- Purpose: close the rear of the scanner slot in a tugger's nose, between a floor plate and a roof plate 121 mm apart.
- Datum: the scanner's axis, on the centreline; distances run rearward.
- The scanner must see at least 225° in plan.
- The side walls' inner faces are 327 mm to each side. Their slot opening ends 240 mm behind the datum.
- A drive unit turns behind the slot, about an axis 406 mm behind the datum. At the slot's level it sweeps a radius of about 215 mm, its lift included.
- The scanner's lead leaves rearward on the centreline, 14 mm above the floor plate, and needs a grommet for a 16 mm hole.
- All neighbours are welded steel. 200 needed yearly.

A flat wall across the slot's rear end, 240 mm back, would be struck: the drive unit sweeps to 406 − 215 = 191 mm behind the scanner. So the wall comes forward in the middle, as a prow.

Its middle face is 140 mm wide and 79 mm behind the scanner's axis. From there two faces rake back at 32° to the ends of the side openings. The scanner sees past them to 90 + atan(240 / 327) = 126° on each side, 252° in all.

One strip of 3 mm S235, laser cut and bent twice by 32°, makes the whole shape, and the 121 mm height fills the gap for welding at top and bottom. The 16 mm lead hole is cut in the flat middle face, where a grommet seats squarely.

CAD program (build123d, mm):

```python
"""Slot back wall: x runs forward from the vehicle's tail, with the scanner's axis at x = 1146, y to the left, z up from the floor plate's top."""

from math import hypot, radians, tan
from build123d import *

SHEET = 3.04
HALF = 330
INNER = HALF - SHEET
SLOT_X, SLOT_LOW, SLOT_HIGH, PROW_RAKE = 906, 90, 211, 32
PROW_HALF = 70
PROW_X = SLOT_X + (INNER - PROW_HALF) * tan(radians(PROW_RAKE))
SCANNER_LEAD_Z, SCANNER_LEAD_D = 14, 16
X, Y, Z = Vector(1, 0, 0), Vector(0, 1, 0), Vector(0, 0, 1)
HIGH = (Align.CENTER, Align.CENTER, Align.MAX)
CUT = Mode.SUBTRACT


def at(x, y, z, way=Z, across=None):
    """A place whose z axis points along way."""
    return Plane((x, y, z), x_dir=across or (Y if abs(Vector(way).X) > 0.9 else X), z_dir=way).location


def drill(places, d, depth):
    with Locations(*places):
        Cylinder(d / 2, depth, align=HIGH, mode=CUT)


def rounded(points, radii):
    """A polygon with each corner rounded by its radius."""
    face = Face(Wire.make_polygon([(x, y, 0) for x, y in points]))
    for (x, y), r in zip(points, radii):
        if r:
            face = face.fillet_2d(r, [min(face.vertices(), key=lambda v: hypot(v.X - x, v.Y - y))])
    return face if face.normal_at().Z > 0 else -face


def folded(points, t, r):
    """The section of a bent sheet: it lies to the left of the points, with inside radius r."""
    ways = [Vector(b[0] - a[0], b[1] - a[1]).normalized() for a, b in zip(points, points[1:])]
    pairs = list(zip(ways[:1] + ways, ways + ways[-1:]))
    other = [Vector(*p) + Z.cross(a + b) * (t / (1 + a.dot(b))) for p, (a, b) in zip(points, pairs)]
    turns = [round(a.cross(b).Z, 6) for a, b in pairs]
    near, far = [0 if not k else r + t if k > 0 else r for k in turns], [0 if not k else r if k > 0 else r + t for k in turns]
    return rounded(list(points) + [(p.X, p.Y) for p in other[::-1]], near + far[::-1])


def prow(shift):
    """The slot's back wall in plan, moved back by shift."""
    return [(SLOT_X - shift, -INNER), (PROW_X - shift, -PROW_HALF), (PROW_X - shift, PROW_HALF), (SLOT_X - shift, INNER)]


with BuildPart() as wall:
    extrude(folded(prow(0), SHEET, SHEET), SLOT_HIGH - SLOT_LOW)
    drill([at(PROW_X, 0, SCANNER_LEAD_Z, X)], SCANNER_LEAD_D, SHEET)  # scanner lead

result = wall.part
```
